- Job: shield a turning weight and shaft end from stones of up to 30 mm, which fall from the deck above in a vibrating screen. Wet, abrasive dust.
- Datum: the side wall's inner face and the shaft's axis.
- Mounting ring on the wall: 550 mm in diameter, 25.4 mm deep, with six radial M10 threads 15 mm from the wall, the first at 3 o'clock.
- Inner end: a disc closes the drum, its near face 220.5 mm from the wall. Disc, hatch cover and half of a connecting tube hang there, about 50 kg. At 5.2 g that is 50 x 51 = 2.6 kN.
- The drum must shift 1.5 mm either way along the shaft to meet the tube.
- The weight sweeps a radius of 260 mm.
- Decks above and below leave a radius of 289 mm, any covering included.
- Grease and water must drain.
- Quantity: 80 a year.

Between a weight sweeping 260 mm and decks at 289 mm there is room only for a thin shell. I laser-cut 6.35 mm S235 plate, roll it to 563.7 mm outside and weld the seam. That needs no press tool at 80 a year. A 6 mm rubber lining, bonded on afterwards against the falling stone, brings the radius to 287.9 mm.

The 551 mm bore slips over the 550 mm mounting ring and clears the weight by 15.5 mm. Strength is not the issue: 2.6 kN at 205 mm from the screws is 0.53 kN m, under 1 MPa in a tube this wide.

The shell is 218.5 mm long and starts 2 mm off the wall. Its six screw holes are slots, 13 mm along the axis and 11 mm wide, so on M10 screws the drum slides 1.5 mm either way to meet the tube without touching the wall. Three 10 mm holes halfway along drain it, all open through the lining. The middle one is at the bottom with the machine level. Alone it would not do: at the 20 degree working slope it sits higher, and up to 15 mm of grease could stay below its edge. That is 0.5 mm short of the weight at rest, and the shaking would throw it on. So the other two lie 20 degrees round to either side of it: at work one of them is at the bottom, whichever side wall the drum hangs on. Fitters must still clean out through the hatch any grease that clogs them.

CAD program (CadQuery, mm):

```python
"""Inner drum. Its end at z = 0, 2 mm off the wall, slips over the mounting ring; z runs along the shaft, away from the wall, and y is up."""

import cadquery as cq

SLOPE = 20  # of the machine at work, about the shaft's axis
SIDE_T = 9.53
WALL_AT = 15  # the side plate's outer face
DOUBLER_D = 550
GUARD_PLAY = 1
GUARD_SCREWS = 6
DRUM_T = 6.35
DRUM_TO = 215
DRUM_DRAIN_D = 10
DRUM_SCREW, DRUM_SCREW_AT = 10, 15  # far enough from the side plate for a ring spanner
DRUM_SET, DRUM_SLOT = 2, 13  # each drum stands off its wall, and slides on its screws to meet the tube
DRUM_D, DRUM_L = DOUBLER_D + GUARD_PLAY + 2 * DRUM_T, DRUM_TO + WALL_AT - SIDE_T - DRUM_SET
CLEAR = {6: 6.6, 8: 9, 10: 11, 12: 13.5, 16: 17.5, 20: 22}

drum = cq.Workplane("XY").circle(DRUM_D / 2).circle(DRUM_D / 2 - DRUM_T).extrude(DRUM_L)

slot = (
    cq.Workplane("YZ", origin=(DRUM_D / 2, 0, DRUM_SCREW_AT - DRUM_SET))
    .slot2D(DRUM_SLOT, CLEAR[DRUM_SCREW], 90)
    .extrude(2 * DRUM_T, both=True)
)
for n in range(GUARD_SCREWS):
    drum = drum.cut(slot.rotate((0, 0, 0), (0, 0, 1), n * 360 / GUARD_SCREWS))

drain = (
    cq.Workplane("XZ", origin=(0, -DRUM_D / 2, DRUM_L / 2))
    .circle(DRUM_DRAIN_D / 2)
    .extrude(-2 * DRUM_T)
)

for lean in (-SLOPE, SLOPE):  # one of these is the lowest at work, on either side wall
    drum = drum.cut(drain.rotate((0, 0, 0), (0, 0, 1), lean))

result = drum.cut(drain)
```
